- Adjustable end stop of a small air slide. It holds a urethane pad, 10 mm across, that takes the blows.
- The pad's stem is 4 mm across and 2.8 mm long, with a bead 4.6 mm across; it snaps in.
- The bolt screws into an M8 x 1 hole. One bolt sits in a steel plate 6.35 mm thick, the other in an aluminium post 8 mm thick.
- At the nominal stroke, the pad's seat stands 1.9 mm in front of plate or post. From there it must move 5 mm forward.
- A lock nut, 3 mm thick, sits on the rear face. The bolt is set from the rear with a hex key.
- It can be put in from the front before its block is fitted.
- Worst blow: 1,180 N along the axis.
- 4,000 a year, used dry.

A pad 10 mm across on an 8 mm bolt would hang over the edge, so the bolt gets a 10 mm head, 1.5 mm thick, that backs all of it. The head also lets the bolt back off by only 0.4 mm.

The length is a sum: 1.9 mm in front, 8 mm of post, 5 mm of travel and 3 mm of nut make 18 mm. One bolt then fits both places.

I turn and thread it from 303 stainless, which needs no plating on its adjusting thread, and broach a 4 mm hex socket in the rear end.

The front hole has a groove 4.8 mm across for the stem's bead. The weakest section lies where this groove meets the 6.7 mm thread relief: 1,180 N over 17 mm² is 69 MPa, well within the steel's strength.

The part in build123d (millimetres):

```python
"""Stopper bolt. Its origin is on the head's face, under the bumper."""

from math import radians, tan
from build123d import *

EDGE = 0.3
KEY_AF = {2: 0.9, 2.5: 1.5, 3: 2.5, 4: 3, 5: 4, 8: 4}
THREAD_BEVEL = 0.6
BOLT_D = 8
BOLT_L = 18
BOLT_HEAD_T, BOLT_RELIEF_D, BOLT_RELIEF_W = 1.5, 6.7, 1.5  # the head backs the whole bumper
BOLT_SOCKET_H, SOCKET_PILOT_H, SOCKET_EDGE = 4, 5.5, 0.4
BUMPER_D = 10
STEM_D = 4
STEM_HOLE_H = 3
BEAD_AT = 1.2
BEAD_GROOVE_W = 1.5
BEAD_GROOVE_H = 0.4
DOWN = (0, 0, -1)
UP = (0, 0, 1)


def outline(corners):
    """A sketch through corners (u, v), or (u, v, radius) where they are rounded."""
    with BuildSketch() as sketch:
        Polygon(*[c[:2] for c in corners], align=None)
        for u, v, radius in (c for c in corners if len(c) == 3):
            fillet(sketch.vertices().sort_by_distance((u, v, 0))[0], radius)
    face = sketch.sketch.face()
    return face if face.normal_at().Z > 0 else -face


def half_section(*corners):
    """The section of a round piece on the z axis, through corners (diameter, z)."""
    return Plane.XZ * outline([(c[0] / 2, *c[1:]) for c in corners])


def facing(way, points):
    """Places on a face that looks this way."""
    return Locations(*[Plane(p, z_dir=way) for p in points])


def drill_point(d):
    return d / 2 / tan(radians(59))


def hole(*steps, point=False, mouth=EDGE):
    """Cuts a hole of steps (diameter, depth) with a chamfered mouth at each current place."""
    first, (last, floor) = steps[0][0], steps[-1]
    corners, top = [(0, 0), (first + 2 * mouth, 0)], mouth
    for d, depth in steps:
        corners += [(d, -top), (d, -depth)]
        top = depth
    corners.append((0, -floor - point * drill_point(last)))
    add(Solid.revolve(half_section(*dict.fromkeys(corners)), 360, Axis.Z), mode=Mode.SUBTRACT)


def snap_hole(d):
    """Takes a bumper's stem, with a groove for its bead."""
    hole((d, BEAD_AT), (d + 2 * BEAD_GROOVE_H, BEAD_AT + BEAD_GROOVE_W), (d, STEM_HOLE_H))


def hexagon(af):
    with BuildSketch() as sketch:
        RegularPolygon(af / 2, 6, major_radius=False)
    return sketch.sketch


start = BOLT_HEAD_T + BOLT_RELIEF_W
with BuildPart() as bolt:
    revolve(half_section((0, 0), (BUMPER_D, 0), (BUMPER_D, BOLT_HEAD_T), (BOLT_RELIEF_D, BOLT_HEAD_T), (BOLT_RELIEF_D, start), (BOLT_D, start),
                         (BOLT_D, BOLT_L - THREAD_BEVEL), (BOLT_D - 2 * THREAD_BEVEL, BOLT_L), (0, BOLT_L)), Axis.Z)
    with facing(DOWN, [(0, 0, 0)]):
        snap_hole(STEM_D)
    with facing(UP, [(0, 0, BOLT_L)]):
        hole((KEY_AF[BOLT_D], SOCKET_PILOT_H), point=True, mouth=SOCKET_EDGE)
    extrude(Plane.XY.offset(BOLT_L) * hexagon(KEY_AF[BOLT_D]), -BOLT_SOCKET_H, mode=Mode.SUBTRACT)

result = bolt.part
```
